This shaft turns a gripper head by half a turn while a 6 mm drawbar slides through it. Positions run rearward from the front face of the front bearing. That bearing, 17 × 35 × 10 mm, lies at 0 to 10; a 12 × 28 × 8 mm bearing lies at 40.8 to 48.8, followed by a 0.5 mm shim and a 12 × 1 circlip. The shaft goes in from the front by hand, with the front bearing already on it.

Two racks of module 0.8 cross at 21 mm, on opposite sides, and move 23.9 mm for half a turn. The head has a 12 mm clamping bore and its rear face at −11. Bushes of 8 mm outside and 10 mm length guide the drawbar at both ends. A 4 mm pin must lock the shaft at −6. On the axis, moving parts come to −20.5 in front and 53.5 behind; the front one also has two wings, 12.6 mm apart, which reach back to −17 on either side of the shaft. Loads are 1.5 N·m, 291 N rearward and 191 N forward.

Half a turn over 23.9 mm needs a pitch radius of 7.6 mm, or 19 teeth. Their 16.8 mm tips pass through the 17 mm bearing, so the pinion and the 19 mm front collar can both be part of the shaft. The collar takes the rearward force, and the circlip the forward one.

I turn the shaft from 16MnCr5, hob the teeth, case-harden it, and grind the journals and bush seats. The front journal is 17.01 mm, tight in its bearing. The rear one is 11.99 mm and slides by hand. The teeth taper over their last 2.5 mm to find the racks.

The through bore is 6.5 mm, opened to 8 mm for a bush at each end. At the relief behind the spigot 11.4 mm remains outside, and 1.5 N·m gives only 7 MPa of shear. The spigot ends at −20 and the shaft at 52, clear of the moving parts, and the wings pass the 11.98 mm spigot with 0.3 mm on each side. The lock hole is 1.9 mm deep and stays out of the bore.

CAD program (CadQuery, mm):

```python
"""Pinion shaft."""

import math
import cadquery as cq

DRILL_POINT = 140
EDGE = 0.5  # chamfer on outer edges
LEAD = 0.3  # lead-in of small seats
FRONT_BEARING = (17, 35, 10, 22.8)  # 6003
REAR_BEARING = (12, 28, 8, 17.1)  # 6001
FRONT_JOURNAL_D = FRONT_BEARING[0] + 0.01
REAR_JOURNAL_D = REAR_BEARING[0] - 0.01
MODULE, TEETH, PRESSURE_ANGLE, BACKLASH = 0.8, 19, 20, 0.1
PITCH_R = MODULE * TEETH / 2
TOOTH_PITCH = math.pi * MODULE
HOUSING_L = 49
REAR_SEAT = REAR_BEARING[2] + 0.2
HEAD_X, SPIGOT_D, SPIGOT_L = -11, 12, 9  # output spigot 12 h8 x 9
SPIGOT_PLAY = 0.02
NOSE_D, COLLAR_D, COLLAR_T = 14.5, 19, 2.5
LOCK_HOLE_D, LOCK_HOLE_Z, LOCK_HOLE_DEPTH = 4, -6, 1.9  # takes the pin that holds the shaft while the head is fitted
JOURNAL_END, NECK_D, TEETH_FROM, TEETH_TO = 9.5, 13, 17.5, 29
TEETH_LEAD = 2.5  # the teeth taper where they enter the racks
REAR_JOURNAL, SHAFT_END, SHAFT_BORE = 40, 52, 6.5
BUSH_D, BUSH_L = 8, 10  # a bush in each end guides the drawbar
SHIM = (12.1, 18, 0.5)  # DIN 988, its bore D12; its thickness is picked to take up the end play
SHAFT_CLIP_GROOVE, CLIP_T, CLIP_SLOT = 11.5, 1, 1.1  # DIN 471 12 x 1
SHAFT_FRONT = HEAD_X - SPIGOT_L
REAR_BEARING_X = HOUSING_L - REAR_SEAT
SHIM_X = REAR_BEARING_X + REAR_BEARING[2]
SHAFT_CLIP_X = SHIM_X + SHIM[2]


def point_length(d):
    return d / 2 / math.tan(math.radians(DRILL_POINT / 2))


def barrel(d, start, end, lead=LEAD):
    """One diameter, chamfered at both ends."""
    return [(d - 2 * lead, start), (d, start + lead), (d, end - lead), (d - 2 * lead, end)]


def groove(inner, outer, start, width):
    return cq.Workplane("XY", origin=(0, 0, start)).circle(outer / 2).circle(inner / 2).extrude(width)


def tooth_gap():
    """The gap between two involute teeth of the pinion, about +X."""
    angle = math.radians(PRESSURE_ANGLE)
    base, root, rim = PITCH_R * math.cos(angle), PITCH_R - 1.25 * MODULE, PITCH_R + 1.2 * MODULE
    start = (TOOTH_PITCH / 2 + BACKLASH) / (2 * PITCH_R) - (math.tan(angle) - angle)

    def flank(r, side):
        roll = math.acos(min(base / r, 1))
        turn = start + math.tan(roll) - roll
        return r * math.cos(turn), side * r * math.sin(turn)

    radii = [base + (rim - base) * k / 5 for k in range(6)]
    rising = [flank(r, -1) for r in radii]
    falling = [flank(r, 1) for r in reversed(radii)]
    return (
        cq.Workplane("XY", origin=(0, 0, TEETH_FROM))
        .moveTo(*flank(root, -1))
        .lineTo(*rising[0])
        .spline(rising[1:], includeCurrent=True)
        .lineTo(*falling[0])
        .spline(falling[1:], includeCurrent=True)
        .lineTo(*flank(root, 1))
        .threePointArc((root, 0), flank(root, -1))
        .close()
        .extrude(TEETH_TO - TEETH_FROM)
    )


PINION_SHAFT = [
    *barrel(SPIGOT_D - SPIGOT_PLAY, SHAFT_FRONT, HEAD_X, EDGE)[:2], (SPIGOT_D - SPIGOT_PLAY, HEAD_X),
    (NOSE_D - 2 * LEAD, HEAD_X), (NOSE_D, HEAD_X + LEAD), (NOSE_D, -COLLAR_T),
    (COLLAR_D - 2 * LEAD, -COLLAR_T), (COLLAR_D, LEAD - COLLAR_T), (COLLAR_D, 0),
    (FRONT_JOURNAL_D, 0), *barrel(FRONT_JOURNAL_D, 0, JOURNAL_END, EDGE)[2:],
    (NECK_D, JOURNAL_END), (NECK_D, TEETH_FROM),
    (2 * (PITCH_R + MODULE), TEETH_FROM), (2 * (PITCH_R + MODULE), TEETH_TO - TEETH_LEAD),
    (NECK_D, TEETH_TO), (NECK_D, REAR_JOURNAL - EDGE),
    (REAR_JOURNAL_D, REAR_JOURNAL), *barrel(REAR_JOURNAL_D, REAR_JOURNAL, SHAFT_END, EDGE)[2:]]
SHAFT_GROOVES = [  # floor diameter, start, width: the two grinding reliefs, and the circlip's groove
    (SPIGOT_D - 0.6, HEAD_X - CLIP_SLOT, CLIP_SLOT),
    (FRONT_BEARING[0] - 0.6, 0, CLIP_SLOT),
    (SHAFT_CLIP_GROOVE, SHAFT_CLIP_X + CLIP_T - CLIP_SLOT, CLIP_SLOT)]

shaft = (
    cq.Workplane("XZ")
    .polyline([
        (SHAFT_BORE / 2, SHAFT_FRONT),
        *[(d / 2, z) for d, z in PINION_SHAFT],
        (SHAFT_BORE / 2, SHAFT_END),
    ])
    .close()
    .revolve(360, (0, 0), (0, 1))
)
for floor, start, width in SHAFT_GROOVES:
    shaft = shaft.cut(groove(floor, COLLAR_D, start, width))

gap = tooth_gap()
for i in range(TEETH):
    shaft = shaft.cut(gap.rotate((0, 0, 0), (0, 0, 1), (i + 0.5) * 360 / TEETH))

for end in ("<Z", ">Z"):
    # H7, ground after hardening
    shaft = shaft.faces(end).workplane().cskHole(BUSH_D, BUSH_D + 2 * LEAD, 90, BUSH_L)

lock_hole_floor = NOSE_D / 2 - LOCK_HOLE_DEPTH
lock_hole = (
    cq.Workplane("XZ", origin=(0, 0, LOCK_HOLE_Z))
    .polyline([
        (NOSE_D / 2, 0),
        (NOSE_D / 2, LOCK_HOLE_D / 2),
        (lock_hole_floor, LOCK_HOLE_D / 2),
        (lock_hole_floor - point_length(LOCK_HOLE_D), 0),
    ])
    .close()
    .revolve(360, (0, 0), (1, 0))
)

result = shaft.cut(lock_hole)
```
